- Job: the standard long member of a rebuildable toy robot kit. It serves as floor rail, wall sill and slide runner.
- Two lie side by side at 10 mm centres.
- Panels 2 mm thick bolt to its edges; their holes are on a 5 mm pitch.
- Steel brackets, 5.8 × 1.5 mm, and moulded tongues, 5.6 × 1.8 mm, enter from the side and are bolted at its centre line.
- The steel brackets that carry the legs have a foot 6 mm wide and 1.5 mm thick. It enters a floor rail's channel from below, lies along it and is bolted through the web.
- M3 bolts, 6 or 8 mm long, with heads 5.7 × 1.65 mm. Bolts sit up to 40 mm either side of the middle.
- Nuts are rectangular, 6 × 10 × 2 mm. They must stay in place with no bolt in them and must not stick out.
- Length: 100 mm at most.
- Load: 20 N at the middle of a 60 mm span.
- Indoors, handled by children, taken apart often.
- 40,000 a year.

Nuts and all brackets but the legs' have to enter from the side and end up on the bolt's axis, so I use an H section, 10 × 10 mm, with slots through both flanges right against the web. The channels are 6.2 mm wide at the web, which leaves the leg brackets' 6 mm foot 0.1 mm on each side. Brackets, and the nuts that hold them, rest on the web; a panel's nut is drawn up against the slot's outer side. A 1.5 mm bracket, the 2.2 mm web and a 2 mm nut add up to 5.7 mm, which suits the 6 mm bolt.

The slots are 6.2 × 2.2 mm at 10 mm pitch. A rib at each end leaves 5.9 mm, which pinches the 6 mm nut. The nut is as long as the beam is wide, so it lies flush.

At 90 mm the beam runs 5 mm past its last bolts. Web holes follow the 5 mm pitch.

It is moulded in ABS: the channels and web holes lie along the pull, the channels with 0.6° of draft, and two slides form the slots. Across the slots the section modulus is about 47 mm³ in the weaker direction, so 20 N × 60 / 4 gives about 6 MPa.

The part in build123d (millimetres):

```python
"""Long beam."""

import math
from build123d import *

GRID = 5  # hole pitch of the panels and of the web
HOLE = 3.2  # clears M3, ISO 273 fine
BEAM = 10  # H section, square overall
WEB = 2.2
CHANNEL = 6.2
SLOT_PITCH = 10
SLOT_L, SLOT_W = 6.2, 2.2  # takes a nut or a bracket
RIB_R, NUT_GRIP = 0.9, 0.1  # a crush rib at each end of a slot; by so much the pair pinch a nut
BEAM_L = 90
DRAFT = 0.6  # degrees, on moulded walls
NUT_W = 6
TAPER = math.tan(math.radians(DRAFT))


def beam_blank(length, width=BEAM, channel=CHANNEL):
    """The H section with the web's holes, along x; the channels open to +z and -z."""
    half, lean = BEAM / 2, BEAM / 2 * TAPER
    flare = (BEAM - WEB) / 2 * TAPER
    with BuildPart() as beam:
        with BuildSketch(Plane.XZ):
            end = length / 2
            Polygon((end, 0), (end - lean, half), (lean - end, half), (-end, 0), (lean - end, -half), (end - lean, -half), align=None)
        extrude(amount=width / 2, both=True)
        with BuildSketch(Plane.YZ):
            Polygon((-channel / 2, WEB / 2), (channel / 2, WEB / 2), (channel / 2 + flare, half), (-channel / 2 - flare, half), align=None)
            mirror(about=Plane.XZ)
        extrude(amount=length, both=True, mode=Mode.SUBTRACT)
        with GridLocations(GRID, 0, length // GRID + 1, 1):
            Hole(HOLE / 2)
    return beam.part


length = BEAM_L

blank = beam_blank(length)
with BuildSketch() as ribbed:
    Rectangle(SLOT_L, SLOT_W)
    with GridLocations(NUT_W - NUT_GRIP + 2 * RIB_R, 0, 2, 1):
        Circle(RIB_R, mode=Mode.SUBTRACT)
with BuildPart() as beam:
    add(blank)
    with BuildSketch(Plane.XZ):
        with GridLocations(SLOT_PITCH, WEB + SLOT_W, length // SLOT_PITCH, 2):
            add(ribbed.sketch)
    extrude(amount=BEAM, both=True, mode=Mode.SUBTRACT)

result = beam.part
```
